Three loose iron bars are stacked across the front of a stove's fire to hold back the fuel. At each end a retainer keeps them from falling into the fire. Datum: midway between two M5 threads, 98 mm apart one above the other, in the back of a post.

- The post's face ends 10 mm inboard of the threads.
- When centred, the bars end 14 mm inboard of the threads, so 4 mm short of the post's edge. They can shift 3.5 mm sideways.
- The stack runs from 65 mm below the datum to 37 above, 1 mm in front of the post's face.
- A log dragged over a bar pulls each end back with 25 N.
- It sits close to the fire, and is fitted from inside the stove, where a dropped screw is hard to find.
- 5,000 a year, for left and right.

A flat plate does this job. I laser cut it from 2 mm S235 steel and paint it. It is 36 x 118 and the same either way up, so one part serves both ends.

It reaches 26 inboard of the screws and laps the bars by 12, or 8.5 when they have shifted. It stands 22 above the stack, so the bars cannot tip over it. The bars push it off the post, so only the screws hold it. With 25 N at its inner edge, 26 from the screws, a strip as high as one bar, less the slot, sees about 34 MPa.

The two 5.5 mm slots are open at the outer edge. The screws can be started first and the plate slipped in under their heads, and later they need only be loosened.

CAD program (CadQuery, mm):

```python
"""Fence retainer. ."""

import cadquery as cq

RETAINER_Z = (222, 320)
RETAINER_T = 2
RETAINER_IN = 26
RETAINER_EDGE = 10
M5_CLEAR = 5.5
SIDES = (-1, 1)


half = (RETAINER_Z[1] - RETAINER_Z[0]) / 2
slots = (
    cq.Workplane("XY")
    .pushPoints([(RETAINER_EDGE, s * half) for s in SIDES])
    .slot2D(2 * RETAINER_EDGE + M5_CLEAR, M5_CLEAR)
    .extrude(RETAINER_T)
)
retainer = (
    cq.Workplane("XY")
    .center((RETAINER_EDGE - RETAINER_IN) / 2, 0)
    .rect(RETAINER_IN + RETAINER_EDGE, 2 * (half + RETAINER_EDGE))
    .extrude(RETAINER_T)
    .edges("|Z")
    .fillet(3)
    .cut(slots)
)

result = retainer
```
